At the tail of a small floor toy a caster has to follow every turn and reversal by itself, with 0.2 N on it at rest and about 1.1 N when the motors pull hard. Heights count from the floor and distances from the swivel axis: the fork holds a knurled 2 mm swivel pin that turns in a bush above 17.1 mm, where the bush's end face takes the thrust, inside a 5.8 mm recess; below 14.7 mm there is a round well of 11.1 mm radius. It also holds a 2 mm pin, 8 mm long, for a free-running wheel 12 mm across and 3.6 mm wide, must clear 2.5 mm rug edges, and is needed 50,000 times a year.

A caster follows only if its wheel trails the swivel, and the well limits how far. With 4.5 mm of trail the wheel sweeps 10.5 mm, which leaves 0.6 mm to the wall.

The thrust is taken on a collar just 3.4 mm across, so friction acts close to the axis and a light load is still enough to turn the fork. Acetal slides well against the bush and grips both pins in 1.975 mm holes. The swivel pin is held over 4.3 mm.

Two cheeks, nearly 2 mm thick at the pin, stand about 0.25 mm from the wheel on each side. They join in a bridge 1.8 mm thick, 0.5 mm above the wheel. Their rounded ends stay 3.2 mm off the floor, clear of a rug's edge. The slot opens downward and tapers with the draw, and a side core forms both wheel-pin holes in one line.

CAD program (FreeCAD, mm):

```python
"""Tail fork."""

import math

import FreeCAD as App
import Part
from FreeCAD import Vector

DRAFT, LEAST_DRAFT = 0.7, 0.55
PLAY = 0.2
HARD_GRIP = 0.025
SHAFT_D = 2
TRAIL = 4.5
TAIL_D = 12
TAIL_W = 3.6
TAIL_PIN_L = 8
FORK_TOP = 14.3
BRIDGE_T = 1.8
STEM_D = 5
STEM_TOP = 16.6
THRUST_D = 3.4
THRUST_Z = 17.1


def slope(angle):
    return math.tan(math.radians(angle))


def boss(d, root, tip, draft=DRAFT):
    """Round boss along z, d across at the tip and wider at the root."""
    height = tip - root
    return Part.makeCone(d / 2 + height * slope(draft), d / 2, height, Vector(0, 0, root))


def prism(x, y, width, length, root, tip, draft=DRAFT):
    """An oblong outline at the height root, drawn in by the draft toward tip."""
    outlines = []
    for z, by in ((root, 0), (tip, abs(tip - root) * slope(draft))):
        outlines.append(oblong(x, y, width - 2 * by, length - 2 * by, z))
    return Part.makeLoft(outlines, True, True)


def oblong(x, y, width, length, z):
    corners = [Vector(x + i * width / 2, y + j * length / 2, z) for i, j in ((-1, -1), (1, -1), (1, 1), (-1, 1))]
    return Part.makePolygon(corners + corners[:1])


def bore(d, start, end):
    """A bore with a lead-in at its end."""
    hole = Part.makeCylinder(d / 2, end - start, Vector(0, 0, start))
    lead_in = Part.makeCone(d / 2, d / 2 + 0.2, 0.3, Vector(0, 0, end - 0.3))
    return hole.fuse(lead_in)


eye, bridge = 2.8, FORK_TOP - BRIDGE_T
fork = prism(0, TRAIL / 2, TAIL_PIN_L + 0.2, 16, FORK_TOP, 2, LEAST_DRAFT)

cheek = [
    Vector(-TAIL_PIN_L, y, z)
    for y, z in (
        (TRAIL + eye, TAIL_D / 2),
        (TRAIL + eye + 0.3, FORK_TOP),
        (-3.6, FORK_TOP),
        (-3.5, bridge),
        (TRAIL - eye, TAIL_D / 2),
    )
]
edges = [Part.LineSegment(a, b).toShape() for a, b in zip(cheek, cheek[1:])]
edges.append(Part.Arc(cheek[-1], Vector(-TAIL_PIN_L, TRAIL, TAIL_D / 2 - eye), cheek[0]).toShape())
profile = Part.Face(Part.Wire(edges))
fork = fork.common(profile.extrude(Vector(2 * TAIL_PIN_L, 0, 0)))

fork = fork.cut(prism(0, TRAIL / 2, TAIL_W + 2 * PLAY + 0.2, 16, 2, bridge, LEAST_DRAFT))
fork = fork.fuse(boss(STEM_D, FORK_TOP, STEM_TOP))
fork = fork.fuse(boss(THRUST_D, STEM_TOP, THRUST_Z)).removeSplitter()
fork = fork.cut(bore(SHAFT_D - HARD_GRIP, bridge, THRUST_Z))
fork = fork.cut(
    Part.makeCylinder(
        (SHAFT_D - HARD_GRIP) / 2,
        2 * TAIL_PIN_L,
        Vector(-TAIL_PIN_L, TRAIL, TAIL_D / 2),
        Vector(1, 0, 0),
    )
)

result = fork.removeSplitter()
Part.show(result)
```
